A drone's battery tray hangs between four splayed legs. At each leg this fitting stands on the tray and ties the two together. Datum: where the leg's axis meets the tray's top face; inboard is toward the craft's centre.

- Leg: 18 mm tube, 23.5° from vertical, its top leaning inboard.
- Tray: its edge lies 11 mm inboard of the datum. It has 3.4 mm holes 22 mm inboard, 12 mm fore and aft.
- A 10 mm brace tube runs fore and aft to the next leg, its axis 22 mm inboard and 7.5 mm up.
- A cap closes round the leg from outside, with M3 screws 14 mm fore and aft, 11 mm up along the leg.
- In a hard landing the leg pulls outward with 385 N, square to its axis.
- The tray must come off without removing the legs.
- Yearly need: 600.

The landing load pulls the leg away from the tray, so it goes through the cap's two screws, about 190 N each. Their blind M3 threads are 7 mm deep in 6061, which is ample.

The side view holds every angle: a level foot and a face leaning 23.5°. So the piece is profiled on its side and faced to 40 mm wide, and only then is the half round for the leg cut. The leaning face stops 0.3 mm short of the leg's axis, which leaves the cap room to clamp. With the cap off, the tray comes away from standing legs.

The foot reaches 31 mm inboard, past the tray's edge and its screws. At 15 mm high it surrounds the brace with about 2.5 mm above and below. The two tray screws pass straight through the brace, so they hold saddle, brace and tray together and the brace needs no clamp of its own.

The part in CadQuery (millimetres):

```python
"""Tray saddle. The origin is the datum; z runs up along the leg's axis and x outward, square to it, so the tray lies tilted here."""

import math
import cadquery as cq

SPLIT = 0.3  # each half of a clamp stops this short of the tube's centre
SPLAY = 23.5
LEG_D = 18
SIN, COS = math.sin(math.radians(SPLAY)), math.cos(math.radians(SPLAY))
SADDLE_W, SADDLE_L, SADDLE_H, SADDLE_GRIP, SADDLE_BOLT_Y, SADDLE_SCREW_Y = 40, 31, 15, 20, 12, 14
BRACE_D = 10
BRACE_X = -22
PITCH = {3: 0.5}

LEVEL = cq.Plane(origin=(0, 0, 0), xDir=(COS, 0, -SIN), normal=(SIN, 0, COS))  # the tray's top face, in the leg's axes
SADDLE_SCREW_Z = SADDLE_GRIP / 2 + 1

foot = [LEVEL.toWorldCoords((x, 0, z)) for x, z in (((SADDLE_GRIP * COS - SADDLE_H) / -SIN * COS - SADDLE_GRIP * SIN, SADDLE_H), (-SADDLE_L, SADDLE_H), (-SADDLE_L, 0), (-SPLIT / COS, 0))]
saddle = (
    cq.Workplane("XZ")
    .polyline([(-SPLIT, SADDLE_GRIP), *[(p.x, p.z) for p in foot]])
    .close()
    .extrude(SADDLE_W / 2, both=True)
    .edges(cq.selectors.NearestToPointSelector(foot[0].toTuple()))
    .fillet(6.5)
)
leg = cq.Workplane("XY").circle(LEG_D / 2).extrude(2 * SADDLE_GRIP, both=True)

bolts = (
    cq.Workplane(LEVEL)
    .pushPoints([(BRACE_X, -SADDLE_BOLT_Y), (BRACE_X, SADDLE_BOLT_Y)])
    .circle(3.4 / 2)
    .extrude(SADDLE_H)
)

# A blind thread's core hole goes three pitches deeper.
screws = cq.Workplane("YZ", origin=(-SPLIT, 0, SADDLE_SCREW_Z)).pushPoints([(-SADDLE_SCREW_Y, 0), (SADDLE_SCREW_Y, 0)])
threads = screws.circle(3 / 2).extrude(-7)
cores = screws.circle((3 - PITCH[3]) / 2).extrude(-(7 + 3 * PITCH[3]))

brace_seat = (
    cq.Workplane("XZ", origin=LEVEL.toWorldCoords((BRACE_X, 0, SADDLE_H / 2)).toTuple())
    .circle((BRACE_D + 0.1) / 2)
    .extrude(SADDLE_W / 2, both=True)
)

result = saddle.cut(leg).cut(bolts).cut(threads).cut(cores).cut(brace_seat)
```
